This piece holds the rear end of an ROV's electronics housing and joins the two deck panels beside it. Datum: the housing's axis, x across, z up, in mm.
- Housing end: 114.3 across and 13 long, slid in from behind; 2.3 kg, half of it carried here.
- Decks: undersides at z -34.35, with an M4 screw coming down at x ±66.
- Two clips hold the housing's end cap. Each needs an M3 thread at x ±46.8, z -45, in a face flush with the cap.
- A battery housing 88.9 across slides out underneath, with its axis at z -109.65.
- Thruster nozzles leave room out to x ±77.
- A cable bundle passes on each side near x ±50, z -70, and must be tied here.
- Sea water; 500 a year.

The decks lie well below the housing's axis, so the cradle is an open saddle: a 114.6 mm bore cut off at the decks' undersides. Its two top lands run out to x ±74 and take the M4 threads, 9 mm deep.

The tight place is the middle. The battery housing's top lies at z -65.2 and the saddle's lowest point at -57.3. I end the cradle at z -63, which leaves a 5.7 mm web and 2.2 mm for the battery to slide past. A web that thin should be metal, so I mill it from 12.7 mm aluminium plate, anodised against the sea. That thickness also fits the 13 mm housing end.

Two lugs, 9 mm wide, reach down beside the battery housing to z -76. A 5.5 mm cross hole in each takes the cable tie.

The part in CadQuery (millimetres):

```python
"""Rear cradle."""

from math import cos, radians, sin
import cadquery as cq

PANEL = 12.7
DECK_Z = 262
TUBE_Z = 290
DECK_UNDER = DECK_Z - PANEL / 2
PITCH = {2: 0.4, 2.5: 0.45, 3: 0.5, 4: 0.7, 5: 0.8, 6: 1.0, 10: 1.5, 12: 1.75}  # ISO coarse threads
TIE_HOLE = 5.5
LUG_X, LUG_TIP_Z, LUG_HOLE_Z = (33, 42), 214, 222  # each loom is tied to a cross-drilled lug of the rear cradle
CRADLE_T = 12.7
CRADLE_SCREW_X = 66
CRADLE_WING = [(56, 240, 10), (74, 242, 4), (74, DECK_UNDER, 0)]
REAR_CRADLE = [(LUG_X[0], 227, 4.5), *[(x, LUG_TIP_Z, 3) for x in LUG_X], (LUG_X[1], 230, 6), *CRADLE_WING]  # the battery slides out under it
CLIP_PITCH = 18
MAIN = dict(bore=101.6, land=103.6, outside=114.3, length=298, opening=84, circle=108, face_ring=92)


def polar(radius, angle):
    return radius * cos(radians(angle)), radius * sin(radians(angle))


def both_sides(half):
    return half + [(-p[0], *p[1:]) for p in reversed(half)]


def outline(points):
    """A closed sketch through (u, v, corner radius)."""
    corners = [p[:2] for p in points]
    sketch = cq.Sketch().polygon(corners + corners[:1])
    for u, v, radius in points:
        if radius:
            sketch = sketch.reset().vertices(cq.selectors.NearestToPointSelector((u, v, 0))).fillet(radius)
    return sketch.reset()


SIDES = (1, -1)
CLIP_X, CLIP_DROP = polar(MAIN["circle"] / 2, 30)
CLIP_Z = TUBE_Z - CLIP_DROP - CLIP_PITCH
CLIP_HOLES = both_sides([(CLIP_X, CLIP_Z)])
CRADLE_TOP_HOLES = both_sides([(CRADLE_SCREW_X, CRADLE_T / 2)])
LUG_HOLES = {s: (s * LUG_X[1], LUG_HOLE_Z, CRADLE_T / 2) for s in SIDES}


def cradle_plate(half):
    """Lies flat: y is the height, with the housing's axis at y = TUBE_Z; z = CRADLE_T is the outer face."""
    size, depth = 4, 9
    return (
        cq.Workplane("XY")
        .placeSketch(outline(both_sides(half)))
        .extrude(CRADLE_T)
        .copyWorkplane(cq.Workplane("XY"))
        .pushPoints([(0, TUBE_Z)])
        .circle((MAIN["outside"] + 0.3) / 2)
        .cutBlind(CRADLE_T)
        .copyWorkplane(cq.Workplane("XY"))
        .pushPoints(CLIP_HOLES)
        .circle(3 / 2)  # M3
        .cutBlind(CRADLE_T)
        # A blind thread, with its tap drill three pitches deeper.
        .copyWorkplane(cq.Workplane("XZ", origin=(0, DECK_UNDER, 0)))
        .pushPoints(CRADLE_TOP_HOLES)
        .circle(size / 2)
        .cutBlind(depth)
        .copyWorkplane(cq.Workplane("XZ", origin=(0, DECK_UNDER, 0)))
        .pushPoints(CRADLE_TOP_HOLES)
        .circle((size - PITCH[size]) / 2)
        .cutBlind(depth + 3 * PITCH[size])
    )


cradle = cradle_plate(REAR_CRADLE)
for side, hole in LUG_HOLES.items():
    cradle = (
        cradle.copyWorkplane(cq.Workplane("YZ", origin=hole))
        .circle(TIE_HOLE / 2)
        .cutBlind(-side * (LUG_X[1] - LUG_X[0] + 2))
    )

result = cradle
```
